- Closes the underside and front of a tabletop mixer, and carries it on four stick-on feet, 20 mm across.
- Datum: x from the centre line, y down from the control face, z from the front end.
- Frame lips: outer face y = 81.8, M3 threads at x = ±147.8, z = 30, 178 and 326.
- Frame front tabs: outer face z = 5.2, M3 threads at x = ±147.8, y = 30 and 60.
- Rear panel's flange: outer face y = 81.8, M3 threads at x = ±60, z = 343.5. Its bend ends at z = 351.7.
- Front rail's back face: y = 8.2.
- Wooden sides: inner faces x = ±156, lower edges y = 85.
- Load: 6 kg of mixer plus a 50 N hand, about 110 N in all.
- Dusty rooms; 5 W of heat inside.
- 120 V mains parts inside, on a zinc-plated frame that is wired to earth. Metal that can be touched must be earthed too.
- Comes off for service. Yearly need: 3,000.

Two faces at a right angle can be one sheet with one bend, which leaves no seam at the lower front edge. I use 1.2 mm DC01 steel, turret-punched, folded to a 1.2 mm inside radius and painted. With 5 W inside it needs no vents, so dust has fewer ways in.

The bottom is 311 × 346.5 mm and the front wall 73.8 mm high. That leaves 0.5 mm to each side and 1 mm to the front rail.

Twelve screws hold it: six in the lips, two in the rear flange and four in the front tabs. Their holes are 4 mm for M3, so each screw can sit 0.5 mm off centre when folded parts vary.

A loose mains wire could make the cover live, and screw heads that sit on paint don't surely earth it. So the two lip holes at z = 178 are masked before painting, which leaves a 7 mm circle of bare steel on the outer face. Their screws get a toothed M3 washer under the head, which ties the cover to the earthed frame. The washer is 6 mm across with its teeth at the outer edge, so they bite beside the 4 mm hole, and on bare steel even with the screw 0.5 mm off centre.

The feet go at x = ±125, about 23 mm inside the lip screws. A hand over one foot puts about 65 N on it, which thus has a short way to the frame.

CAD program (FreeCAD, mm):

```python
"""Cover. Bottom and front wall in one"""

import math

import FreeCAD as App
import Part
from FreeCAD import Vector

INNER = 156  # half the width between the sides
GAP = 0.5  # between cut edges
PANEL_HALF = INNER - GAP
SHEET, BEND_R = 1.2, 1.2  # all steel panels
M3_WIDE = 4  # holes that take up the scatter of folded parts
SPACER_L = 7
PLATE_Y = SHEET + SPACER_L
FRAME_Y, FRAME_Z = 81.8, (5.2, 350.5)  # outside of the lips and of the end tabs
LIP_X = INNER - 8.2
TAB_SCREWS = [(s * LIP_X, y) for s in (-1, 1) for y in (30, 60)]
LIP_SCREWS = [(s * LIP_X, z) for s in (-1, 1) for z in (30, 178, 326)]  # those at z = 178 earth the cover: 7 mm circle free of paint outside
REAR_TOP = FRAME_Z[1] + SHEET
COVER_Y = PLATE_Y + 2 * GAP
FLANGE_SCREWS = [(x, REAR_TOP - 8.2) for x in (-60, 60)]


def point(y, z):
    """A point of the profile, which lies in the left cut edge."""
    return Vector(-PANEL_HALF, y, z)


# The bend starts here on both faces of the sheet
bend_y = FRAME_Y - BEND_R
bend_z = FRAME_Z[0] + BEND_R


def bend_middle(radius):
    """The point halfway round the bend."""
    d = radius * math.sqrt(0.5)
    return point(bend_y + d, bend_z - d)


outer_start = point(COVER_Y, FRAME_Z[0] - SHEET)
outer_bend_1 = point(bend_y, FRAME_Z[0] - SHEET)
outer_bend_2 = point(FRAME_Y + SHEET, bend_z)
outer_end = point(FRAME_Y + SHEET, FRAME_Z[1])
inner_end = point(FRAME_Y, FRAME_Z[1])
inner_bend_2 = point(FRAME_Y, bend_z)
inner_bend_1 = point(bend_y, FRAME_Z[0])
inner_start = point(COVER_Y, FRAME_Z[0])

profile = Part.Wire([
    Part.LineSegment(outer_start, outer_bend_1).toShape(),
    Part.Arc(outer_bend_1, bend_middle(BEND_R + SHEET), outer_bend_2).toShape(),
    Part.LineSegment(outer_bend_2, outer_end).toShape(),
    Part.LineSegment(outer_end, inner_end).toShape(),
    Part.LineSegment(inner_end, inner_bend_2).toShape(),
    Part.Arc(inner_bend_2, bend_middle(BEND_R), inner_bend_1).toShape(),
    Part.LineSegment(inner_bend_1, inner_start).toShape(),
    Part.LineSegment(inner_start, outer_start).toShape(),
])
sheet = Part.Face(profile).extrude(Vector(2 * PANEL_HALF, 0, 0))

holes = [
    Part.makeCylinder(M3_WIDE / 2, SHEET, Vector(x, FRAME_Y, z), Vector(0, 1, 0))
    for x, z in LIP_SCREWS + FLANGE_SCREWS
]
holes += [
    Part.makeCylinder(M3_WIDE / 2, SHEET, Vector(x, y, FRAME_Z[0]), Vector(0, 0, -1))
    for x, y in TAB_SCREWS
]

result = sheet.cut(holes)
Part.show(result)
```
